- A counterweight for a camera baffle that hangs to one side of its swing axis. A pair of them must give about 88 kg mm about that axis.
- Datum: the point where the baffle's axis crosses the horizontal swing axis.
- They stand on a 3 mm aluminium plate that faces 45 degrees up and outward. The seats' centres are 64 mm above and 7 mm below the swing axis.
- Each seat has a countersunk hole for an M4 × 12 screw, put in from behind.
- Other screw heads on the plate, 7 mm across, come within 44 mm of a seat's centre.
- Trim rings of 36.2 mm bore slide over one of the pair.
- Nothing may reach more than 220 mm outward from the datum.
- Vacuum. Two a year.

I want much mass in little room, so the horn is plain stainless bar, which also needs no plating against rust. The trim rings set the diameter: 36 mm stock slides into their 36.2 mm bore without turning.

The length follows from the moment. A 90 mm piece weighs 0.72 kg. Its centre lies 45 mm out from the seat, or 32 mm higher, so the pair gives 0.72 × (64 + 32 − 7 + 32) = 87 kg mm. In aluminium the same moment would need bars about 175 mm long, almost twice the length: 0.48 × (64 + 62 − 7 + 62) = 87 kg mm. The tip of the lower horn reaches 107 mm outward, well inside the limit, and the sides stay more than 20 mm from the other screw heads.

One end has an M4 thread in a 14 mm deep hole. The screw enters by 9 mm, so it cannot touch the bottom before it clamps. The threaded end is faced flat and square and left unpainted, as a sawn face would rock on the plate or bend it. The other end stays as sawn. The rest is painted, except the side of the horn that takes the trim rings: their bore leaves only 0.1 mm all round, which a coat of paint can fill.

CAD program (FreeCAD, mm):

```python
"""Balance horn. The origin is the middle of its seat on the plate, not the brief's datum; z runs along the horn, away from the plate."""

import FreeCAD as App
import Part
from FreeCAD import Vector

HORN_BAR = (36, 90)
HORN_THREAD = 4
HORN_TAPPED = 14


def bore(places, d, depth, direction):
    """Holes of this depth from these places; cut them from the part."""
    return [Part.makeCylinder(d / 2, depth, p, direction) for p in places]


horn = Part.makeCylinder(HORN_BAR[0] / 2, HORN_BAR[1])
horn = horn.cut(bore([Vector(0, 0, 0)], HORN_THREAD, HORN_TAPPED, Vector(0, 0, 1)))

result = horn
Part.show(result)
```
